Each corner of a small quadcopter lands on one of these, and a bad landing puts all of 50 N on a single corner. It sits at the end of a flat metal arm 2.5 mm thick, under a motor with a 15 mm base. From the motor axis, the arm's outer corner reaches 9.0 mm in both x and y, rounded to 4 mm. Four M2 screws with a nylon locking patch, on a 9 mm circle, on the x and y axes, come up through the arm into the motor, and their heads stand 2 mm below the arm. The motor's shaft end and its 4 mm clip project 1.5 mm below the motor's face. The motor pulls up with 3 N and vibrates. Grass, dust and stones are normal; 4,000 a year.

A landing should be cushioned, and the foot must not come off in grass. I make it of TPU and let it clasp the arm: a 2 mm pad lies between motor and arm, where the motor's own screws trap it, and a toe wraps round the arm's corner and underneath.

The toe reaches 4 mm below the arm, so the screw heads clear flat ground by 2 mm. It stands on about 27 mm², so 50 N presses with 1.9 MPa and pushes the toe against the arm, not away from it. The pocket has about 0.25 mm of play at the corner and about 2 mm of wall outside.

A 5 mm bore clears the clip, and the screw holes are 2.3 mm. At 4,000 a year moulding pays. The toe tapers toward the floor to leave the mould, and a slide forms the pocket. The price is a soft layer under the motor, so its screws can only be tightened lightly. It is their locking patch, not their tension, that keeps them from shaking loose, so plain screws must not take their place.

The part in CadQuery (millimetres):

```python
"""Foot."""

import cadquery as cq

BASE_Z = 4
BASE_T = 2.5
DECK_Z = BASE_Z + BASE_T
M2_CLEAR = 2.2
PAD_REACH = 8.7
PAD_WAIST = 3.4
HORN = 9.2
HORN_R = 4
MOTOR_PATTERNS = (9, 12)
FOOT_T, FOOT_LOBE, FOOT_WALL, FOOT_PLAY, FOOT_BORE, FOOT_END = 2, 2.5, 2.1, 0.2, 5, 1
FOOT_TAPER, FOOT_SHRINK = 1.8, 0.4  # at the floor the toe is so much shorter at each end, and so much slimmer


def rounded(corners):
    """A closed outline through corners (x, y, radius)."""
    outline = cq.Sketch().polygon([c[:2] for c in corners + corners[:1]])
    for x, y, radius in corners:
        if radius > 0:
            outline = outline.reset().vertices(cq.selectors.NearestToPointSelector((x, y, 0))).fillet(radius)
    return outline.reset()


def toe_corners(end=FOOT_END, less=0):
    """The foot's outside round the arm's horn."""
    side, tip = PAD_REACH + 2 * FOOT_PLAY + FOOT_WALL - less, HORN + FOOT_PLAY + FOOT_WALL - less
    return [(end, side, 0.6), (tip, tip, HORN_R + FOOT_WALL - 0.6 - less), (side, end, 0.6)]


def horn_pocket():
    """The room in the foot for the arm's horn. It widens toward the arm."""
    side, tip, run = PAD_REACH + 2 * FOOT_PLAY, HORN + FOOT_PLAY, FOOT_END
    outline = rounded([(0, side, 0), (tip, tip, HORN_R + FOOT_PLAY), (side, 0, 0), (side - run, -run, 0), (-run, side - run, 0)])
    return cq.Workplane("XY").placeSketch(outline).extrude(-BASE_T)


def foot_holes():
    return (
        cq.Workplane("XY")
        .circle(FOOT_BORE / 2)
        .polarArray(MOTOR_PATTERNS[0] / 2, 0, 360, 4)
        .circle((M2_CLEAR + 0.1) / 2)
        .extrude(FOOT_T)
    )


def foot_body():
    """A pad under the motor, and a toe that reaches the floor. z = 0 lies on the arm."""
    lobe = MOTOR_PATTERNS[1] / 2 + FOOT_LOBE
    pad = [(-lobe, FOOT_LOBE, FOOT_LOBE - 0.1), (-PAD_WAIST, PAD_WAIST, 2), (-FOOT_LOBE, lobe, 2.2), (FOOT_END, lobe + 0.3, 0), *toe_corners(), (lobe + 0.3, FOOT_END, 0), (lobe, -FOOT_LOBE, 2.2),
           (PAD_WAIST, -PAD_WAIST, 2), (FOOT_LOBE, -lobe, FOOT_LOBE - 0.1), (-FOOT_LOBE, -lobe, FOOT_LOBE - 0.1), (-PAD_WAIST, -PAD_WAIST, 2), (-lobe, -FOOT_LOBE, FOOT_LOBE - 0.1)]
    foot = cq.Workplane("XY").placeSketch(rounded(pad)).extrude(FOOT_T).faces(">Z").edges().fillet(0.5)
    toe = [(0, FOOT_END, 0.05), (-BASE_T, FOOT_END + 0.3, 0.12), (-DECK_Z, FOOT_END + FOOT_TAPER, FOOT_SHRINK)]
    sections = [rounded(toe_corners(end, less)).moved(cq.Location((0, 0, z))) for z, end, less in toe]
    return foot.union(cq.Workplane("XY").placeSketch(*sections).loft(ruled=True))


def make_foot():
    """The horn slides in between pad and toe, so that a landing squeezes the toe against the arm."""
    return foot_body().cut(horn_pocket()).cut(foot_holes())


result = make_foot()
```
